When the robot turns, a 46.5 mm corrugated conduit slides round its base, and it must not catch on the end stop's shelf. We need something beside the shelf for it to glide on, over 62° to each side of the shelf's middle.

Measured from the base axis and the soles: the shelf's rim is at radius 164.5, between heights 313 and 332, with radial M5 threads, 7.5 deep, at height 323 and at −40°, 0° and 40°. A plate and its screw heads stand on the shelf up to height 338, as far out as radius 164. The conduit should be carried level with the shelf's top. The outer cover's lining is at radius 213. Below, from −62° to −37°, the folded edge of a box's lid reaches in to radius 195, at heights up to 314.5. The only load is the conduit's weight, but it slides on and off both ends all day. 5 to 45 °C, coolant mist. Make 1,200 a year.

A corrugated conduit saws at metal edges, so the tray is HDPE, which is slippery and ignores coolant. It is milled from plate in one set-up, then drilled from the rim.

Its floor lies at 332 mm and reaches radius 212, 1 mm short of the lining, so the conduit cannot drop between them. Along the shelf an 8 mm kerb with a 45° flank rises to 340, 2 mm above the screw heads. Both ends slope at 45°, so the ribs ride up instead of butting.

Three M5 screws with 10 mm washers sit in 11 mm counterbores, on a 13 mm wall, with their heads well below the rim. The holes are 6.6 mm: HDPE grows about 0.15 mm per metre and degree, so over 115 mm and 30 °C the outer holes move 0.5 mm. The holes allow 0.8, and the washers in their counterbores 0.65.

The underside, at 315 mm, clears the box's lid by only 0.5 mm, less than the screws' play, so the floor is set level with the shelf's top before they are tightened.

The part in build123d (millimetres):

```python
"""Glide tray."""

import math
from collections import namedtuple
from build123d import *

Seat = namedtuple("Seat", "plane d depth stock lead cored at", defaults=(0, 0, 0, [(0, 0)]))  # round face or bore
Recess = namedtuple("Recess", "plane length width radius depth stock at", defaults=(0, [(0, 0)]))  # flat, pocket or keyseat
Drilled = namedtuple("Drilled", "plane at d depth")
Sunk = namedtuple("Sunk", "plane at d stock")  # counterbore or spot face; the plane is its floor
Tapped = namedtuple("Tapped", "plane at d depth run_out fine", defaults=(4, 0))  # run_out: pitches of pilot hole under the thread; fine: its pitch, if not coarse
Groove = namedtuple("Groove", "plane d width depth")  # ring groove in a face
Track = namedtuple("Track", "plane r width depth half stock", defaults=(0,))  # arc slot, so many degrees to each side of the plane's first direction
Notch = namedtuple("Notch", "plane length depth")  # V groove of 90 degrees along the plane's first direction
Relief = namedtuple("Relief", "plane length radius")  # ball-ended groove along the plane's first direction; the ball's centre runs on the plane
Journal = namedtuple("Journal", "plane d depth cast lead")  # round spigot
PITCH = {3: 0.5, 4: 0.7, 5: 0.8, 6: 1, 8: 1.25, 10: 1.5, 12: 1.75, 20: 2.5}
CLEAR = {3: 3.4, 4: 4.5, 5: 5.5, 6: 6.6, 8: 9, 10: 11, 20: 22}
PZ = (0, 0, 1)


def polar(r, angle):
    return (r * math.cos(math.radians(angle)), r * math.sin(math.radians(angle)))


def corners(length, width):
    return [(i * length / 2, j * width / 2) for i, j in ((1, 1), (-1, 1), (-1, -1), (1, -1))]


def radial(angle, r, z):
    """A plane that faces away from the z axis; its second direction is up."""
    return Plane((*polar(r, angle), z), (*polar(1, angle + 90), 0), (*polar(1, angle), 0))


def level(x, y, z, heading):
    return Plane((x, y, z), (*polar(1, heading), 0), PZ)


A1_SEAT = 332
SHELF_RIM = 164.5
TRAY_R, TRAY_Z, TRAY_KERB, TRAY_HALF, TRAY_SEAT = 212, 315, (166, 8), 62, 13  # the kerb: radius of its crest, height; seat: the wall under the screws' heads
TRAY_ANGLES = (-40, 0, 40)  # between the screws of the plate on the shelf
TRAY_FIX = [radial(a, SHELF_RIM, 323) for a in TRAY_ANGLES]


def spun(points, plane=Plane.XY):
    """An outline of (radius, height) points, revolved about the plane's normal."""
    with BuildPart() as part:
        with BuildSketch(Plane.XZ):
            with BuildLine():
                Polyline(*points, close=True)
            make_face()
        revolve(axis=Axis.Z)
    return plane.location * part.part


def dome(points, plane):
    """The same, closed to the axis at both ends."""
    return spun([(0, points[0][1]), *points, (0, points[-1][1])], plane)


def outline(points, plane=Plane.XY, radius=0):
    with BuildSketch(plane) as sketch:
        with BuildLine():
            Polyline(*points, close=True)
        make_face()
        if radius:
            fillet(sketch.vertices(), radius)
    return sketch.sketch


def room_of(cut):
    """The material that one machined feature takes away."""
    p = cut.plane
    if isinstance(cut, Journal):
        r, far = cut.d / 2, cut.cast / 2 + 2
        return [spun([(r - cut.lead, 0), (r, -cut.lead), (r, -cut.depth), (far, -cut.depth), (far, 0)], p)]
    if isinstance(cut, Groove):
        return [spun([(cut.d / 2 + x, y - cut.depth / 2) for x, y in corners(cut.width, cut.depth)], p)]
    if isinstance(cut, Track):
        with BuildPart() as slot:
            with BuildSketch(p.offset(-cut.depth)):
                SlotArc(Edge.make_three_point_arc(*(polar(cut.r, a) for a in (-cut.half, 0, cut.half))), cut.width)
            extrude(amount=cut.depth + cut.stock, dir=p.z_dir)
        return slot.solids()
    if isinstance(cut, Notch):
        vee = [(0, -cut.depth), (2 * cut.depth, cut.depth), (-2 * cut.depth, cut.depth)]
        return [Solid.extrude(outline(vee, Plane(p.origin - p.x_dir * cut.length / 2, p.y_dir, p.x_dir)).face(), p.x_dir * cut.length)]
    if isinstance(cut, Relief):
        with BuildPart() as groove:
            with BuildSketch():
                SlotCenterToCenter(cut.length, 2 * cut.radius)
                split(bisect_by=Plane.XZ)
            revolve(axis=Axis.X, revolution_arc=180)
        return [p.location * groove.solid()]
    places = [p.shift_origin(p.from_local_coords((*at, 0))) for at in cut.at]
    if isinstance(cut, Recess):
        with BuildPart() as pocket:
            with BuildSketch(*(q.offset(-cut.depth) for q in places)):
                if 2 * cut.radius < cut.width:
                    RectangleRounded(cut.length, cut.width, cut.radius)
                else:
                    SlotOverall(cut.length, cut.width)
            extrude(amount=cut.depth + cut.stock)
        return pocket.solids()
    r = cut.d / 2
    if isinstance(cut, Seat) and cut.lead:
        steps = [(r, -cut.depth), (r, -cut.lead), (r + cut.lead, 0)] + [(r + cut.lead, cut.stock)] * bool(cut.stock)
    elif isinstance(cut, Tapped):
        pitch = cut.fine or PITCH[cut.d]
        pilot = r - pitch / 2
        steps = [(pilot, -cut.depth - cut.run_out * pitch), (pilot, -cut.depth), (r, -cut.depth), (r, 0)]
    else:
        steps = [(r, -getattr(cut, "depth", 0)), (r, getattr(cut, "stock", 0))]
    tool = dome(steps, Plane.XY)
    return [q.location * tool for q in places]


def machine(cuts):
    """Cuts the listed features from the part being built."""
    add([room for cut in cuts.values() for room in room_of(cut)], mode=Mode.SUBTRACT, clean=False)


TRAY_CUTS = {name: cut for k, p in enumerate(TRAY_FIX) for name, cut in {
    f"screw seat {k + 1}": Sunk(p.offset(TRAY_SEAT), [(0, 0)], 11, TRAY_R - SHELF_RIM - TRAY_SEAT), f"screw hole {k + 1}": Drilled(p.offset(TRAY_SEAT), [(0, 0)], CLEAR[6], TRAY_SEAT + 1)}.items()}

crest, kerb = TRAY_KERB
with BuildPart() as part:
    with BuildSketch(Plane.XZ.rotated((0, 0, -TRAY_HALF))):
        Polygon((SHELF_RIM, TRAY_Z), (TRAY_R, TRAY_Z), (TRAY_R, A1_SEAT), (crest + kerb, A1_SEAT), (crest, A1_SEAT + kerb), (SHELF_RIM, A1_SEAT + kerb), align=None)
    revolve(axis=Axis.Z, revolution_arc=2 * TRAY_HALF)
    for side in (-1, 1):  # a ramp at each end
        split(bisect_by=Plane(level(0, 0, A1_SEAT - kerb, side * TRAY_HALF).location * Rot(-45 * side, 0, 0)), keep=Keep.BOTTOM)
    machine(TRAY_CUTS)

result = part.part
```
